Two motor blocks stand on a robot's baseboard, one at each side. When someone pushes on a wheel they try to fold toward each other. Design the upright piece that ties their rear faces together.

Measure from the baseboard's top and the robot's centre line. The rear faces lie in one plane and carry M2.5 threads at 29.5 mm left, 20.3 mm up, and at 30.6 mm right, 16.9 mm up. The blocks are already located by dowels, so this piece must not fight them. The push puts about 100 N along it, either way.

A gear case flanks it at each side. At 20 mm up, the cases' inner faces are 35.9 mm from the centre line, and they lean inward by 17 degrees. The robot is indoors and uses many routed circuit boards. 10 a year.

A flat plate does this job, and the robot's circuit boards are already being routed from 1.6 mm FR4, so I order it with them.

The screws stand clear of their holes, so friction under the clamped plate carries the 100 N load first. Tightened to 0.35 N m, an M2.5 screw clamps with about 700 N, and at a friction of 0.15 that holds 0.15 x 700 = 105 N, which is only just enough. A harder push can shift the plate by up to 2.9 - 2.5 = 0.4 mm at each screw, if the screw starts at the far side of its hole. The screw then presses on the edge of its hole, at 100 N with 100 / (2.5 x 1.6) = 25 MPa, which glass-epoxy bears easily.

The plate is 69 mm wide up to 21.5 mm, then tapers to 47 mm at its top, 42 mm up. That keeps it inside the leaning gear cases, with a little under 1 mm to spare at the tightest point. Its lower edge stops 0.4 mm above the baseboard, so a rough routed edge cannot hold it up.

The two holes are 2.9 mm for M2.5 screws. The dowels have already fixed the blocks, and the clearance lets the plate settle where they are before it is clamped. The corners are rounded to 1 mm.

CAD program (FreeCAD, mm):

```python
"""Rear cheek. Ties the backs of the two motor blocks.

Drawn lying flat, as seen from behind the robot: x runs right from the centre line, y runs up from the baseboard's top, and z = 0 lies on the blocks.
"""

import FreeCAD as App
import Part
from FreeCAD import Vector

camber = 17
half_track, axle_z = 54, 60
deck_z = 38.5
board_t = 1.6
disc_t = 1.5
flange_t = 4.5
wheel_gap = 2
case_t = 10.5
cheek_screws, cheek_screw_z = {1: 6, -1: 2.5}, -6  # height from the wheel's axle, up the leaning block: 1 is left, -1 right
joint_w = -disc_t / 2 - flange_t - wheel_gap - case_t
cheek_w, cheek_top_w, cheek_h, cheek_knee = 69, 47, 42, 21.5
cheek_gap = 0.4  # above the baseboard, for the routed edge
boom_corner = 1
frame_hole_d = 2.9  # the dowels locate the blocks, so the screws have room
left_side = App.Placement(Vector(0, -half_track, axle_z), App.Rotation(Vector(1, 0, 0), 90 - camber))
cheek_holes = []
for side, height in cheek_screws.items():
    at = left_side.multVec(Vector(0, height, joint_w + cheek_screw_z))
    cheek_holes.append((side * at.y, at.z - deck_z))


def mirrored(*half):
    """An outline from its corners on the side of +x."""
    return [*half, *[(-x, y) for x, y in reversed(half)]]


corners = [Vector(x, y, 0) for x, y in mirrored((cheek_w / 2, cheek_gap), (cheek_w / 2, cheek_knee), (cheek_top_w / 2, cheek_h))]
outline = Part.Face(Part.makePolygon(corners + corners[:1]))
cheek = outline.extrude(Vector(0, 0, board_t))
upright = [e for e in cheek.Edges if abs(e.CenterOfMass.z - board_t / 2) < 1e-4]
cheek = cheek.makeFillet(boom_corner, upright)
for x, y in cheek_holes:
    cheek = cheek.cut(Part.makeCylinder(frame_hole_d / 2, board_t + 2, Vector(x, y, -1)))

result = cheek
Part.show(result)
```
